- Half of a clear toy gearbox's split nose; holds a worm and one end of its wheel.
- Datum: floor under the wheel's axis; x back, z up, joint at y 0, this half toward −y; mm.
- Wheel: axis x 0, z 8.8; teeth 9.6 across, 5 wide; journal 5.6 across, out to y −7.2.
- Worm: z 15.3, 5.9 across, x −4.05 to 3.75. Front eyelet 2.8 across, x −8.1 to −5.1, flange behind.
- Gear case: box 10.8 wide, x 5.6–9.1, z 10.1–22.1. Hooks 1.3 × 3.8 stand out 1.3 at z 12.6 and 18.0, backs x 6.9. Foot below, 9.4 wide: hook z 6–8.7, back x 7.6. Spigot round the shaft: 5.0, front x 4.2.
- Other half: 2 mm screws at (x, z) 2.1, 21.3 and −8.1, 8.9; 1.5 pegs at −7.4, 12.1 and −6.2, 6.9.
- Plate top: z 2.3.
- Rated journal load: 120 N. 30,000 a year.

Wheel and worm can only be laid in from the side, so this half is a shell parted on its joint face. It is clear ABS, injection moulded, with the core forming every room and bearing.

The wheel's journal runs straight in the plastic, over 4.35 mm of length. At 120 N the pressure is 120 / (5.6 × 4.35) = 4.9 MPa, acceptable for a greased toy bearing at low speed. Teeth have 0.3 mm of room beyond their tips; beside the wheel it is 0.15 mm. The wheel's housing has a radius of 6.1 mm and so stays 0.4 mm above the plate.

At the rear a block closes over the case's box. Windows in its side wall drop over the hooks; the upper ones leave 0.03 mm behind each hook, so the nose hardly rocks. Once the screws are in, the hooks can't slip out sideways.

The screw bosses are 7.0 and 4.0 mm high with 2.2 mm holes. Two countersunk holes take the pegs and line up the two nose halves.

CAD program (CadQuery, mm):

```python
"""Near nose."""

from math import radians, tan
import cadquery as cq

WALL = 1.2
DRAFT, ROUND_DRAFT = 0.6, 1.0  # beside gears and on long walls; on wide round walls and in bearings
CORNER = 0.5
GAP = 0.1  # between neighbouring mouldings
PLAY = 0.2  # on the diameter of the worm wheel's bearings
END_FLOAT = 0.3  # of the worm and of the worm wheel
LEAD_IN = 0.3
SIDES = (1, -1)
WORM_MODULE = 0.7
WORM_ADDENDUM = 0.8
WORM_WHEEL_ADDENDUM = 1.0
WORM_WHEEL_TEETH = 12
WORM_WHEEL_SHIFT = -0.15
WORM_PITCH_D, WORM_LENGTH = 4.8, 7.8  # a lead angle of 8 degrees: with its thrust faces it holds the axle at rest
COLLAR_LENGTH = 0.6
WORM_TIP_R = WORM_PITCH_D / 2 + WORM_MODULE * WORM_ADDENDUM
WORM_WHEEL_R = WORM_MODULE * (WORM_WHEEL_TEETH / 2 + WORM_WHEEL_SHIFT)
WORM_WHEEL_TIP_R = WORM_WHEEL_R + WORM_MODULE * WORM_WHEEL_ADDENDUM
WORM_WHEEL_WIDTH = 5.0
JOURNAL_D = 5.6
EYELET_D = 2.8
EYELET_LENGTH = 3.0
FLANGE = 0.3
SHAFT_WAY = 2.5
AXLE_Z = 8.8
SHAFT_Z = AXLE_Z + WORM_WHEEL_R + WORM_PITCH_D / 2
CASE_FRONT = 9.1
CASE_BOTTOM = 4.4
SPIGOT_D = 5.0
SPIGOT_X = 4.2
WORM_X = SPIGOT_X - FLANGE - END_FLOAT / 2 - WORM_LENGTH
FRONT_EYELET_X = WORM_X - COLLAR_LENGTH - END_FLOAT / 2 - FLANGE
BOX_BOTTOM = 10.1
BOX_TOP = 22.1
HOOK_X, HOOK_LIP, HOOK_HEIGHT, HOOK_PITCH, HOOK_PLAY = 5.6, 1.3, 3.8, 5.4, 0.03
HOOK_LEVELS = [SHAFT_Z + s * HOOK_PITCH / 2 for s in SIDES]
FOOT_X, FOOT_HALF, FOOT_TOP, FOOT_R = 5.1, 4.7, 8.7, 6.1  # the case's foot lies under its box and reaches forward up to this radius about the axle
FOOT_WAY = FOOT_HALF + 2 * GAP
FOOT_HOOK_BOTTOM, FOOT_HOOK_BACK, FOOT_HOOK_ROOT = 6.0, 7.6, 0.4  # its hooks lie below the axle, those of the box above it
FOOT_PLAY = (0.2, 0.07)  # behind such a hook, below and above: it bears evenly as the nose pitches, and shares a pull with the box's hooks
CLEARANCE = 2.2
BLOCK_FRONT, BLOCK_TOP, BLOCK_HALF = 0.5, 23.4, 6.7
TOP_SCREW, TIP_SCREW, SCREW_BOSS_D = (2.1, 21.3), (-8.1, 8.9), 4.4
NEAR_BOSSES = (7.0, 4.0)
BARREL_R, BARREL_FRONT, NOSE_TIP, TIP_R = 4.9, -5.6, -9.6, 2.5
FIN_TOP, FIN_TIP, FIN_HALF = 20.9, 18.1, 0.9
HOUSING_R, AXLE_BOSS_R, AXLE_BOSS_HALF = 6.1, 4.3, 7.0
WHEEL_ROOM, TOOTH_ROOM = (WORM_WHEEL_WIDTH + END_FLOAT) / 2, 0.3
CHIN = ((-8.1, 6.9), (-3, 4.5))  # lower edge of the web from the tip's screw to the wheel's housing
APRON_X = 3.0  # behind the axle's boss the block comes down over the case's foot
CORING_BOTTOM, CORING_TOP = 13.2, 18.7
PEGS, PEG_D, PEG_LENGTH = ((-7.4, 12.1), (-6.2, 6.9)), 1.5, 1.3


def corners(u0, u1, v0, v1):
    return [(u0, v0), (u1, v0), (u1, v1), (u0, v1), (u0, v0)]


def round_step(x, z, r, height, draft=DRAFT):
    """A drafted round that rises from the joint."""
    return cq.Workplane("XZ").moveTo(x, z).circle(r).extrude(height, taper=draft)


def foot_way(bottom, back, start, depth, draft=0):
    """The room that the case's foot, or one of its hooks, takes in the nose."""
    front, top, (below, above) = FOOT_X - GAP, FOOT_TOP + GAP, FOOT_PLAY
    side = (
        cq.Sketch()
        .polygon([(front, bottom), (back + below, bottom), (back + above, top), (front, top), (front, bottom)])
        .vertices(">X")
        .fillet(FOOT_HOOK_ROOT)
        .reset()
    )
    way = cq.Workplane("XZ", origin=(0, -start, 0)).placeSketch(side).extrude(depth, taper=draft)
    return way.cut(
        cq.Workplane("XZ", origin=(0, -start, 0)).moveTo(0, AXLE_Z).circle(FOOT_R - GAP).extrude(depth, taper=-draft)
    )


def nose_room():
    """The inside of the near nose half: rooms of worm and wheel, their bearings, and the chambers round the spigot and the foot."""
    worm_r, wheel_r = WORM_TIP_R + TOOTH_ROOM, WORM_WHEEL_TIP_R + TOOTH_ROOM
    front, seat = FRONT_EYELET_X, FRONT_EYELET_X - EYELET_LENGTH
    room = (
        cq.Workplane("XZ", origin=(0, 0, SHAFT_Z))
        .polyline([
            (NOSE_TIP - 1, 0), (NOSE_TIP - 1, SHAFT_WAY / 2), (seat, SHAFT_WAY / 2), (seat, EYELET_D / 2), (front, EYELET_D / 2),
            (front + 0.05, worm_r), (SPIGOT_X - 0.05, worm_r), (SPIGOT_X, SPIGOT_D / 2), (HOOK_X, SPIGOT_D / 2), (HOOK_X, 0),
        ])
        .close()
        .revolve(180, (0, 0), (1, 0))
    )
    journal_r = (JOURNAL_D + PLAY) / 2 + WORM_WHEEL_WIDTH / 2 * tan(radians(ROUND_DRAFT))
    pockets = (
        cq.Sketch()
        .polygon(corners(BLOCK_FRONT + WALL, SPIGOT_X - 0.15, CORING_BOTTOM, CORING_TOP))
        .polygon(corners(HOOK_X - 3 * GAP, CASE_FRONT + 1, BOX_BOTTOM - GAP, BOX_TOP + GAP))
        .vertices()
        .fillet(CORNER)
        .reset()
    )
    # clears the fillets at the box's foot
    flare = (
        cq.Workplane("XZ")
        .polyline([
            (CASE_FRONT - CORNER, BOX_BOTTOM), (CASE_FRONT + CORNER, BOX_BOTTOM - 2 * CORNER),
            (CASE_FRONT + CORNER, BOX_TOP + 2 * CORNER), (CASE_FRONT - CORNER, BOX_TOP),
        ])
        .close()
        .extrude(BLOCK_HALF - WALL, taper=DRAFT)
    )
    return (
        room
        .union(round_step(0, AXLE_Z, wheel_r, WHEEL_ROOM))
        .union(round_step(0, AXLE_Z, journal_r, AXLE_BOSS_HALF, ROUND_DRAFT))
        .union(cq.Workplane("XZ").placeSketch(pockets).extrude(BLOCK_HALF - WALL, taper=DRAFT))
        .union(flare)
        .union(foot_way(CASE_BOTTOM - 1, CASE_FRONT + 1, 0, FOOT_WAY, DRAFT))
    )


def wheel_housing():
    """Housing and bearing of the worm wheel on the near side: two round steps with blended edges."""
    return (
        round_step(0, AXLE_Z, HOUSING_R, WHEEL_ROOM + WALL)
        .union(round_step(0, AXLE_Z, AXLE_BOSS_R, AXLE_BOSS_HALF))
        .edges("%CIRCLE and (not >Y)")
        .fillet(CORNER)
    )


def nose_half(top_boss, tip_boss):
    """What both nose halves share, on the near side, with screw bosses of the given heights."""
    # Barrel round the worm, and the front shaft's bearing
    half = (
        cq.Workplane("XZ", origin=(0, 0, SHAFT_Z))
        .polyline([
            (NOSE_TIP, 0), (NOSE_TIP + 0.05, TIP_R), (BARREL_FRONT - 1.2, TIP_R + 0.1), (BARREL_FRONT - 0.6, BARREL_R - 1),
            (BARREL_FRONT + 0.4, BARREL_R), (BLOCK_FRONT + 1, BARREL_R), (BLOCK_FRONT + 1, 0),
        ])
        .close()
        .revolve(180, (0, 0), (1, 0))
    )
    # Fin along the joint
    fin = (
        cq.Workplane("XZ")
        .polyline([
            (NOSE_TIP + GAP, TIP_SCREW[1]), (BLOCK_FRONT + 1, TIP_SCREW[1]), (BLOCK_FRONT + 1, FIN_TOP),
            (BARREL_FRONT + 0.2, FIN_TOP), (NOSE_TIP + GAP, FIN_TIP),
        ])
        .close()
        .polyline([*CHIN, *((x, AXLE_Z) for x, _ in reversed(CHIN))])
        .close()
        .extrude(FIN_HALF)
    )
    # Block that closes over the front case's hooks
    block = (
        cq.Sketch()
        .polygon([
            (BLOCK_FRONT, AXLE_Z), (APRON_X, CASE_BOTTOM), (CASE_FRONT, CASE_BOTTOM), (CASE_FRONT, BLOCK_TOP),
            (BLOCK_FRONT, BLOCK_TOP), (BLOCK_FRONT, AXLE_Z),
        ])
        .vertices("<X and >Y")
        .fillet(SCREW_BOSS_D / 2 - 2 * GAP)
        .reset()
    )
    half = (
        half
        .union(fin)
        .union(cq.Workplane("XZ").placeSketch(block).extrude(BLOCK_HALF, taper=DRAFT))
        .union(wheel_housing())
    )
    # Screw bosses, and pads behind the pegs
    for (x, z), r, height in ((TOP_SCREW, SCREW_BOSS_D / 2, top_boss), (TIP_SCREW, SCREW_BOSS_D / 2, tip_boss),
                              *((peg, PEG_D / 2 + WALL, PEG_LENGTH + WALL) for peg in PEGS)):
        half = half.union(round_step(x, z, r, height))
    half = half.cut(nose_room())
    # Windows for the hooks
    width = HOOK_LIP + 2 * GAP
    windows = (
        cq.Workplane("XZ", origin=(0, -(BLOCK_HALF - WALL), 0))
        .pushPoints([(HOOK_X + HOOK_LIP + HOOK_PLAY - width / 2, z) for z in HOOK_LEVELS])
        .rect(width, HOOK_HEIGHT + 2 * GAP)
        .extrude(WALL)
    )
    foot_window = foot_way(FOOT_HOOK_BOTTOM - FOOT_HOOK_ROOT, FOOT_HOOK_BACK, FOOT_WAY, BLOCK_HALF - FOOT_WAY)
    return half.cut(windows).cut(foot_window)


screw_holes = (
    cq.Workplane("XZ")
    .pushPoints([TOP_SCREW, TIP_SCREW])
    .circle(CLEARANCE / 2)
    .extrude(max(NEAR_BOSSES))
)

result = (
    nose_half(*NEAR_BOSSES)
    .cut(screw_holes)
    .copyWorkplane(cq.Workplane("ZX"))
    .pushPoints([(z, x) for x, z in PEGS])
    .cskHole(PEG_D + GAP, PEG_D + 2 * LEAD_IN, 90, PEG_LENGTH + 2 * GAP)
)
```
